Two equal bars, side by side, carry the rocker's stroke to the cranks of all three poles. We need 1,200 a year.

Datum is the rocker's pin with the breaker closed: y along the bar, z up. Opening moves the bar 30 mm toward +y.

10 mm pins:
- cranks at y -146, 194 and 534, z 0
- opening spring at y 262, z 0
- damper striker at y 164, z 29.6

The bar also works two locks. An interlock disc stands at y -210 to -216. Closed, the bar must reach right through its notch, which takes a section 12 mm high centred at z -6.5; open, it must be clear. A 6 mm pin at y -26, z -33.4 must be kept from moving toward +y while the breaker is closed.

Each crank pulls toward +y with 590 N and the spring with 610 N, shared by both bars. At the end of opening the damper takes up to 20 J from its striker within 11 mm, shared likewise. Stretch may let the far pole lag by 0.05 mm at most. Across, there are 15 mm between cranks and side plate, but from y 45 to 89 a catch turns past the bar's upper edge and leaves only 5.3 mm of them. Closed box with some dew, 10,000 operations.

All three poles have to move together, so stretch matters more than strength. The bar is 25 x 4 mm S355. With the breaker closed, its most loaded length, next to the rocker, carries (2 x 590 + 610) / 2 = 895 N: 9 MPa in the full section and 15 MPa beside a hole. To the far crank it stretches by about 0.014 mm. At 4 mm thick, it leaves 1.3 mm of the room beside the catch.

The damper loads the bar harder. 20 J over 11 mm make 1,800 N on average, or 900 N a bar, and they act 29.6 mm above the row of pins. That is 27 N m, which bends the full section with up to 65 MPa. Even a peak of twice that stays far below the steel's 355 MPa.

A laser cuts the whole outline, so the locks cost no extra pieces. The near end is stepped down to a nose 12 mm high, which ends at y -233. Closed, it stands 17 mm beyond the disc; open, it is 7 mm clear of it. A lug 8 mm wide at its tip hangs below the bar, 2 mm in front of the 6 mm pin, and reaches 6 mm below that pin's centre. An ear on top carries the striker's pin.

The six 10 mm holes are reamed, because uneven play in them would add to the lag between poles. Both bars have the same shape. Zinc protects them.

CAD program (build123d, mm):

```python
"""Drive bar. Its origin is the rocker's pin; x runs along the bar (the brief's y) and y runs up (the brief's z). Its nose is the bolt of the interlock, its lug bars a second closing, and the pin in its ear strikes the damper."""

import math
from build123d import *

def sin(a):
    return math.sin(math.radians(a))


def cos(a):
    return math.cos(math.radians(a))


def polar(centre, r, angle):
    return centre[0] + r * cos(angle), centre[1] + r * sin(angle)


def carried(centre, angle, point):
    """A point of a piece that lies on centre, turned by angle."""
    return polar(polar(centre, point[0], angle), point[1], angle + 90)


PHASE = 340
PHASES = (-PHASE, 0, PHASE)
LOCK_CAM_Y = -387
NOSE_Y = -410
NOSE_H = 12
PIVOT_Z = 173
LIFT_ARM = 32
BAR_ARM = 80
THROW = 21.6
BAR_W = 25
BAR_T = 4
PIVOTS = [(y + LIFT_ARM, PIVOT_Z) for y in PHASES]
ROCKER = (-162, PIVOT_Z)
CLOSED = -THROW / 2
BAR_PINS = [polar(p, BAR_ARM, CLOSED - 90) for p in (ROCKER, *PIVOTS)]
BAR_LEVEL = BAR_PINS[0][1]
SPRING_BAR = (85, BAR_LEVEL)
STRIKER = (-13, 124)
TAPPET_D = 6
BARRING_PIN, BARRING_PLAY = (-203, 61), 2  # the 6 mm pin that the lug holds back while the breaker is closed, and the gap between them
CUT = Mode.SUBTRACT


def outline(*corners):
    """A face through corners (u, v), rounded where a radius follows."""
    with BuildSketch() as face:
        Polygon(*[c[:2] for c in corners], align=None)
        for radius in sorted({c[2] for c in corners if len(c) > 2}):
            spots = [c[:2] for c in corners if c[2:] == (radius,)]
            fillet([v for v in face.vertices() if any(math.dist((v.X, v.Y), s) < 1e-4 for s in spots)], radius)
    return face.sketch


def holes(d, *spots):
    """Round holes in the open sketch."""
    with Locations(*spots):
        Circle(d / 2, mode=CUT)


def seen_from(centre, *points):
    return [(p[0] - centre[0], p[1] - centre[1]) for p in points]


pins = seen_from(BAR_PINS[0], *BAR_PINS, SPRING_BAR, STRIKER)
ear, top = pins[-1][0], pins[-1][1] + 11
lug, low = seen_from(BAR_PINS[0], carried(BARRING_PIN, 0, (TAPPET_D / 2 + BARRING_PLAY, -6)))[0]
nose, shoulder, end, w = NOSE_Y - BAR_PINS[0][0], LOCK_CAM_Y + 4 - BAR_PINS[0][0], pins[3][0] + 14, BAR_W / 2
with BuildPart() as bar:
    with BuildSketch():
        add(outline((nose, -w, 2), (lug, -w, 4), (lug, low, 2), (lug + 8, low, 2), (lug + 18, -w, 6), (end, -w, 6), (end, w, 6),
                    (ear + 17, w, 6), (ear + 9, top, 8), (ear - 9, top, 8), (ear - 17, w, 6), (shoulder + 12, w), (shoulder, NOSE_H - w, 4), (nose, NOSE_H - w, 2)))
        holes(10, *pins)
    extrude(amount=BAR_T)

result = bar.part
```
